This panel closes the back of a humanoid robot's trunk frame and carries its computers. Y is measured from the midline, Z up from the hip roll axes.

- Two side plates: M3 threads at Y ±123, Z 120, 250, 380 and 500.
- Two computers inside, centred at Z 410 and 280: M3 threads ±47 across and ±45 up from each centre.
- Two 60 mm fans inside, at Y ±72, Z 502: M3 screws from inside at (25, 25) and (−25, −25) from each centre.
- Service panel outside: M3 screws at Y ±42, Z 345; its leads pass inward within Y ±20.
- Covers outside: M3 screws at (±66, 250), (±104, 452), (±58, 106), (±114, 276).
- M4 cap screws of the front cover pass through, with their driver, at (±72, 228) and (±104, 430).
- Load: 1.5 kg of equipment, and 36 N m sideways from an outstretched arm.
- Dry indoor air; 300 a year.

Everything here lies in one plane, so a flat laser-cut sheet does the job without a bend. I take 3 mm 5052-H32, anodised. It is thick enough for M3 threads of six pitches, so the fans, service panel and covers need no nuts.

The outline is 254 mm wide and 445 mm high, and overlaps both side plates. If this panel took the arm's 36 N m alone, each edge would carry 36 / 0.246 = 146 N, or 37 N on each of four screws.

Since that is little, most of the middle can go. Large windows lighten the sheet, and so does a 76 × 72 mm opening behind each computer. The fans blow through 56 mm holes, and the leads pass a 48 × 14 mm slot. The four access holes are 14 mm, twice the head of an M4 cap screw. All window corners are rounded.

CAD program (CadQuery, mm):

```python
"""Rear panel, drawn flat: X here is the brief's Y, and Y here is its Z, from the hip roll axes. The outer face is at Z = 0, the inner one at Z = 3."""

import cadquery as cq

CLEAR = {2: 2.4, 2.5: 2.9, 3: 3.4, 4: 4.5, 5: 5.5, 6: 6.6, 8: 9}
SIDE_Y = 120
SIDE = 6
PANEL = 3


def grid(us, vs):
    return [(u, v) for u in us for v in vs]


def shifted(spots, u, v):
    return [(a + u, b + v) for a, b in spots]


def both(*values):
    return [way * value for value in values for way in (1, -1)]


def oblong(u0, u1, v0, v1, r):
    return (
        cq.Workplane("XY")
        .center((u0 + u1) / 2, (v0 + v1) / 2)
        .rect(u1 - u0, v1 - v0)
        .extrude(PANEL)
        .edges("|Z")
        .fillet(r)
    )


def drilled(d, spots):
    return cq.Workplane("XY").pushPoints(spots).circle(d / 2).extrude(PANEL)


SIDE_MID = SIDE_Y + SIDE / 2
PANEL_LEVELS = (120, 250, 380, 500)
PANEL_SCREWS = grid(both(SIDE_MID), PANEL_LEVELS)
FLANK_SCREWS = [*grid(both(58), [106]), *grid(both(114), [276])]
PLATE_SCREWS = [*grid(both(72), [228]), *grid(both(104), [430])]
COMPUTERS = {"Motion computer": (410, 117, 112, 38), "Vision computer": (280, 110, 110, 62)}  # height of its middle, width, height, depth
COMPUTER_HOLES = grid(both(47), both(45))
FAN_HOLES = [(25, 25), (-25, -25)]
SERVICE_HOLES = grid(both(42), [0])
FANS = grid(both(72), [502])
SERVICE_Z = 345
MIDDLE = 58  # half the width that is left between the two long windows
BACK_SCREWS = [*grid(both(66), [250]), *grid(both(104), [452])]

half_width = SIDE_Y + SIDE + 1
panel = (
    cq.Workplane("XY")
    .polyline([
        (half_width, 100), (half_width, 515), (100, 545),
        (-100, 545), (-half_width, 515), (-half_width, 100),
    ])
    .close()
    .extrude(PANEL)
    .edges("|Z and (not <Y)")
    .fillet(10)
    .edges("|Z and <Y")
    .fillet(4)
)

panel = (
    panel
    .cut(drilled(CLEAR[3], PANEL_SCREWS))
    .cut(drilled(3, FLANK_SCREWS))
    .cut(oblong(-108, 108, 118, 208, 12))
    .cut(oblong(MIDDLE, 106, 258, 412, 10))
    .cut(oblong(-106, -MIDDLE, 258, 412, 10))
)
for y in both(100):
    panel = panel.cut(oblong(y - 13, y + 13, 218, 248, 8))

for z, *_ in COMPUTERS.values():
    panel = (
        panel
        .cut(oblong(-38, 38, z - 36, z + 36, 12))
        .cut(drilled(CLEAR[3], shifted(COMPUTER_HOLES, 0, z)))
    )

panel = (
    panel
    .cut(drilled(56, FANS))
    .cut(oblong(-26, 26, 478, 530, 12))
    .cut(oblong(-24, 24, SERVICE_Z - 7, SERVICE_Z + 7, 5))
    .cut(drilled(14, PLATE_SCREWS))  # for the front cover's M4 screws and their driver
    .cut(drilled(3, BACK_SCREWS + shifted(SERVICE_HOLES, 0, SERVICE_Z)))
    .cut(drilled(3, [at for fan in FANS for at in shifted(FAN_HOLES, *fan)]))
)

result = panel
```
